A sensing coil round a 76 mm cable opens at a connector, and this part carries the fixed half. Measure from the cable's axis, along it, to the rear and up. The coil is a band 52 mm wide at 42.5 to 47.5 mm radius, centred at 0 along the cable, and ends 20° above the horizontal. Its D-sub socket faces down, 49.5 mm to the rear, with the flange's back 4.25 mm up and a body of 41 x 10.7 x 5 mm above that. A TNC socket for a 9.8 mm hole must face the rear. The robot offers a face 55 mm to the rear with two 5 mm dowels, 28 mm apart, and an M4 thread between them, at 35 mm along and 56.5 mm up. From 63 mm up, a lid stands 3 mm out from that face. A chain passes 34 to 42 mm to the rear, 46 mm up. Nothing may come nearer the cable than the band; the unit weighs about 0.25 kg, works outdoors, and 12 a year are built.

Light load, sunlight and a dozen pieces a year suit printed ASA, which needs no mould. It is printed lying on its flat back, so the layers run along the arm that carries the unit.

The lower block is 24 mm high. Its front follows the cable at 43 mm radius, 5 mm off the sheath, with ramps at both ends. A channel open toward the cable takes the band's end, and a room behind the D-sub takes its soldered cores. Both are filled with resin, which seals the joints and holds band and sockets. A 4 mm passage leads two cores to the TNC hole, 42 mm along.

The arm is 42 mm wide and 7 mm thick. It rises behind the chain, 13 mm clear of it, and ends 0.5 mm below the lid. One dowel enters a 5.2 mm hole and the other a slot 6.5 mm long, so a printed pitch error doesn't jam. A 4.5 mm hole between them takes a single screw.

The model, in FreeCAD:

```python
"""Coil carrier. The block for the band's socket and the coil socket, on an arm that reaches up to the robot's face with the two dowels."""

import FreeCAD as App
import Part
from FreeCAD import Vector

CABLE_D = 76
AIR_GAP = 5  # the robot's magnets to the sheath; under load the treads of its wheels give 0.8 mm of it
MAGNET_H = 36
WIDTH = 50  # of the robot's body, centred on the cable's axis
LEAD_IN = 0.5
COIL_GAP, COIL_WIRE, COIL_PITCH, COIL_TURNS = 4.5, 5, 5.2, 10
COIL_END_ANGLE = 20
DSUB_W = 12.5
DSUB_T = 1
DSUB_GAP = 6.5
DSUB_BACK = (41, 10.7, 5)
DSUB_PLAY = 0.25
HOOD_L, HOOD_H, HOOD_WALL, HOOD_RAMP, HOOD_ROOM_H, RESIN_GAP = 60, 24, 2.5, 2.5, 18, 0.5
CARRIER_W, CARRIER_T, CARRIER_R = 42, 7, 3
CARRIER_DOWEL_PITCH, CARRIER_DOWEL_HOLE, CARRIER_SLOT_L, COIL_SOCKET_X, CORE_WAY = 28, 5.2, 6.5, 42, 4
TNC_HOLE = 9.8
BOX_RISE = 9
BOX_L = 112
BOX_H = 50
BOX_DEPTH = 30
LUG_H = 13
CLEAR = {3: 3.4, 4: 4.5, 5: 5.5, 6: 6.6}
COIL_R = CABLE_D / 2 + COIL_GAP + COIL_WIRE / 2
CABLE_Z = COIL_R + COIL_WIRE / 2
YOKE_Z = CABLE_Z + CABLE_D / 2 + AIR_GAP + MAGNET_H
BOX_Z = YOKE_Z + BOX_RISE
REAR = WIDTH / 2
LUG_Z = -(BOX_H + LUG_H) / 2
HOOD_BORE = COIL_R - COIL_WIRE / 2 + RESIN_GAP
DSUB_Y, DSUB_SEAT = HOOD_BORE + DSUB_W / 2 + DSUB_PLAY, DSUB_GAP / 2 + DSUB_T
HOOD_BACK = DSUB_Y + DSUB_BACK[1] / 2 + DSUB_PLAY + HOOD_WALL
CARRIER_X, CARRIER_BACK = (BOX_L - CARRIER_W) / 2, REAR + BOX_DEPTH + CARRIER_T
COIL_SOCKET_Z = DSUB_SEAT + HOOD_H / 2
SIDES = (-1, 1)
CARRIER_DOWELS = [CARRIER_X + s * CARRIER_DOWEL_PITCH / 2 for s in SIDES]
ORIGIN, X_AXIS, FORWARD = Vector(0, 0, 0), Vector(1, 0, 0), Vector(0, -1, 0)


def turned(points, angle):
    """Revolves a closed profile in the XY plane about the X axis."""
    wire = Part.makePolygon([Vector(x, y, 0) for x, y in points + points[:1]])
    return Part.Face(wire).revolve(ORIGIN, X_AXIS, angle)


def coil_end(right, back):
    """The block round the band's upper end, with a ramp at each end of the face toward the cable."""
    left, wide = -HOOD_L / 2, HOOD_BORE + HOOD_RAMP
    block = Part.makeBox(right - left, back, HOOD_H, Vector(left, 0, DSUB_SEAT))
    bore = turned([(left, 0), (right, 0), (right, wide), (right - HOOD_RAMP, HOOD_BORE), (left + HOOD_RAMP, HOOD_BORE), (left, wide)], 360)
    return block.cut(bore)


def coil_room(carrier):
    """What is filled with resin: a channel for the band, and room for its cores behind the D-sub; in the carrier also the way to the coil socket."""
    half = (COIL_TURNS * COIL_PITCH + RESIN_GAP) / 2
    low, high = COIL_R - COIL_WIRE / 2 - RESIN_GAP, COIL_R + COIL_WIRE / 2 + RESIN_GAP
    channel = turned([(-half, low), (half, low), (half, high), (-half, high)], 45)
    channel.rotate(ORIGIN, X_AXIS, COIL_END_ANGLE - 2)
    width = DSUB_BACK[0] + 2 * DSUB_PLAY
    room = [channel, Part.makeBox(width, HOOD_BACK - HOOD_WALL, HOOD_ROOM_H, Vector(-width / 2, 0, DSUB_SEAT))]
    if carrier:
        room.append(Part.makeCylinder(TNC_HOLE / 2, CARRIER_BACK, Vector(COIL_SOCKET_X, CARRIER_BACK, COIL_SOCKET_Z), FORWARD))
        room.append(Part.makeBox(COIL_SOCKET_X, HOOD_BORE + CORE_WAY, CORE_WAY, Vector(0, 0, COIL_SOCKET_Z - CORE_WAY / 2)))
    return room[0].multiFuse(room[1:]).removeSplitter()


def slot(x, y, z, length, width, depth):
    """A slot along X, cut from y toward -Y."""
    r, c = width / 2, (length - width) / 2
    a, b = Vector(x - c, y, z + r), Vector(x + c, y, z + r)
    d, e = Vector(x + c, y, z - r), Vector(x - c, y, z - r)
    wire = Part.Wire([
        Part.LineSegment(a, b).toShape(),
        Part.Arc(b, Vector(x + c + r, y, z), d).toShape(),
        Part.LineSegment(d, e).toShape(),
        Part.Arc(e, Vector(x - c - r, y, z), a).toShape(),
    ])
    return Part.Face(wire).extrude(FORWARD * depth)


seat = BOX_Z + LUG_Z - CABLE_Z
arm = Part.makeBox(CARRIER_W, CARRIER_T, seat + LUG_H / 2 - LEAD_IN - DSUB_SEAT, Vector(CARRIER_X - CARRIER_W / 2, CARRIER_BACK - CARRIER_T, DSUB_SEAT))
top_corners = [e for e in arm.Edges if e.CenterOfMass.z > seat and e.BoundBox.YLength > CARRIER_T / 2]
arm = arm.makeFillet(CARRIER_R, top_corners)

carrier = arm.fuse(coil_end(CARRIER_X + CARRIER_W / 2, CARRIER_BACK)).removeSplitter()
carrier = carrier.cut(coil_room(True))
carrier = carrier.cut(Part.makeCylinder(CLEAR[4] / 2, CARRIER_T, Vector(CARRIER_X, CARRIER_BACK, seat), FORWARD))
# a hole for one dowel and a slot for the other
carrier = carrier.cut(Part.makeCylinder(CARRIER_DOWEL_HOLE / 2, CARRIER_T, Vector(CARRIER_DOWELS[0], CARRIER_BACK, seat), FORWARD))
carrier = carrier.cut(slot(CARRIER_DOWELS[1], CARRIER_BACK, seat, CARRIER_SLOT_L, CARRIER_DOWEL_HOLE, CARRIER_T))

result = carrier.removeSplitter()
Part.show(result)
```
